An indoor robot shows two lit eyes on a display, and this part must let them shine through while it hides the electronics and completes the face; 60 are needed a year. Heights are from the floor and depths from the neck's axis: the display's front is 78 mm ahead, 108 mm wide and 60 mm high about 1,380 mm, and the head's 2 mm skin, with which the part lies flush, is 109 mm ahead and 77 mm to each side at 1,312 mm, 121 and 98 at 1,355, and 123 and 104 at 1,400. A brow lip begins at 1,421.5 mm, the face cover ends at a joint 62 mm ahead, and the opening in the cover will be cut to suit; the only loads are wiping and a pressing finger.

The skin curves both ways, so a flat tinted sheet will not lie flush. Forming one would take a tool and a slanted trim for only 60 pieces. I print the visor in smoked resin, which gives the tint and the curve in one step. As printed, its faces scatter light, and with the display about 40 mm behind them the eyes would blur, so both faces must then be sanded and polished clear.

It is 1.5 mm thick and follows the head's outer skin. A rebate of that depth would leave only 0.5 mm of the 2 mm cover, so the cover needs a ledge 2 mm thick behind its opening, reaching about 6 mm under the visor's rim. The visor is glued to this ledge, and needs no screws in sight.

Seen from the front it is about 162 mm wide and 124 mm high, so it covers the display with room at every side. Its top edge is straight at 1,420 mm, just under the brow, and the lower corners are well rounded.

The edges do not run straight back. They spread from a point 80 mm behind the neck's axis, and so stand nearly square to the skin at top and foot, and at about 60° to it at the sides. Cut straight forwards, the sides would end in thin, fragile edges where the face turns away.

The model, in CadQuery:

```python
"""Visor."""

import math
import cadquery as cq

X = cq.Vector(1, 0, 0)
HEAD = ((1280, -16, 64, -32, 32, 2, 2), (1289, -38, 89, -53, 53, 2, 2), (1312, -64, 109, -77, 77, 2.1, 2.1),
        (1355, -90, 121, -98, 98, 2.2, 2.2), (1400, -104, 123, -104, 104, 2.4, 2.2), (1424, -111, 121, -103, 103, 2.5, 2.3),
        (1437, -122, 118, -102, 102, 2.6, 2.5), (1450, -105, 113, -99, 99, 2.4, 3), (1475, -64, 105, -90, 90, 2.2, 3.7),
        (1492, -28, 95, -78, 78, 2.1, 3.8), (1500, -6, 76, -52, 52, 2, 3.4))
VISOR_T, VISOR_TOP, VISOR_X, VISOR_APEX_X = 1.5, 1420, 80, -80
VISOR_LINE = ((5, 1306.5), (23, 1304), (58, 1312), (74, 1336), (79, 1360), (79, VISOR_TOP))  # at VISOR_X


def even(rows, count):
    """Rows at even steps, on curves that pass through the given ones and never overshoot them."""
    steps = [math.hypot(b[0] - a[0], max(abs(v - u) for u, v in zip(a[1:5], b[1:5]))) for a, b in zip(rows, rows[1:])]
    rates = [[(v - u) / h for u, v in zip(a, b)] for a, b, h in zip(rows, rows[1:], steps)]
    slopes = [rates[0], *([2 * p * q / (p + q) if p * q > 0 else 0 for p, q in zip(a, b)] for a, b in zip(rates, rates[1:])), rates[-1]]
    out = []
    for i in range(count):
        s, k = i * sum(steps) / (count - 1), 0
        while k < len(steps) - 1 and s > steps[k]:
            s, k = s - steps[k], k + 1
        t, h = s / steps[k], steps[k]
        out.append([(1 + 2 * t) * (1 - t) ** 2 * a + t * (1 - t) ** 2 * h * p + t * t * (3 - 2 * t) * b + t * t * (t - 1) * h * q
                    for a, b, p, q in zip(rows[k], rows[k + 1], slopes[k], slopes[k + 1])])
    return out


def half_section(row, side, count):
    """Evenly spaced points on the front (1) or back (-1) half of a row, counter-clockwise."""
    z, back, front, y0, y1, n_back, n_front = row
    deep, power = (front, n_front) if side > 0 else (back, n_back)
    half, fine = (y1 - y0) / 2, []
    for k in range(241):
        c, s = math.cos(k * math.pi / 240), math.sin(k * math.pi / 240) * (0 < k < 240)
        r = (abs(c) ** power + s ** power) ** (-1 / power)
        fine.append(cq.Vector(deep * r * s, (y0 + y1) / 2 - side * half * r * c, z))
    run = [0]
    for a, b in zip(fine, fine[1:]):
        run.append(run[-1] + (b - a).Length)
    points, i = [], 0
    for k in range(count + 1):
        s = run[-1] * k / count
        while i < 239 and run[i + 1] <= s:
            i += 1
        points.append(fine[i] + (fine[i + 1] - fine[i]) * ((s - run[i]) / (run[i + 1] - run[i])))
    return points


def slope(points, k):
    """The step from point to point along a row of points, at the k-th."""
    if k == 0:
        return points[1] * 2 - points[0] * 1.5 - points[2] * 0.5
    if k == len(points) - 1:
        return points[-1] * 1.5 - points[-2] * 2 + points[-3] * 0.5
    return (points[k + 1] - points[k - 1]) * 0.5


def skin(rows, inset=0, ends=(0, 0), fine=(18, 12)):
    """A smooth solid along z through the rows; inset lies under the skin, ends move its two end faces up."""
    halves = []
    for way in (1, -1):
        grid = [half_section(row, way, fine[1]) for row in even(rows, fine[0])]
        columns, edges = list(zip(*grid)), []
        for i, line in enumerate(grid):
            points = []
            for k, p in enumerate(line):
                on_seam = k in (0, fine[1])
                along = X * (way if k == 0 else -way) if on_seam else slope(line, k)
                q = p - along.cross(slope(columns[k], i)).normalized() * inset
                points.append(cq.Vector(q.x, q.y, p.z + ends[0] if i == 0 else p.z + ends[1] if i == fine[0] - 1 else q.z))
            ways = [X * slope(points, k).x for k in (0, fine[1])]
            edges.append(cq.Edge.makeSpline(points, tangents=ways, parameters=list(range(fine[1] + 1)), scale=False))
        halves.append(edges)
    return cq.Solid.makeLoft([cq.Wire.assembleEdges(pair) for pair in zip(*halves)])


def head(inset=0):
    return cq.Workplane(obj=skin(HEAD, inset, (inset, -inset), (36, 12)))


def symmetric(line):
    """A line of (across, up) on the left, closed by its twin on the right."""
    return [*line, *((-y, z) for y, z in reversed(line))]


def visor_outline(by):
    """The visor's outline, scaled about the middle of its top edge."""
    points = [(y * by, (z - VISOR_TOP) * by) for y, z in symmetric(VISOR_LINE)]
    return (
        cq.Sketch()
        .polygon([*points, points[0]])
        .vertices("not >Y").fillet(45 * by)
        .reset()
        .vertices(">Y").fillet(9 * by)
        .reset()
    )


def visor_cone():
    """The visor's outline, spreading from a point in the back of the head, so that its edges stand squarer to the skin than if cut straight forwards."""
    reach = VISOR_X - VISOR_APEX_X
    return (
        cq.Workplane("YZ", origin=(VISOR_APEX_X, 0, VISOR_TOP))
        .placeSketch(*(visor_outline(by).moved(cq.Location(cq.Vector(0, 0, reach * by))) for by in (0.9, 1.4)))
        .loft(ruled=True)
    )


result = visor_cone().intersect(head()).cut(head(VISOR_T))
```
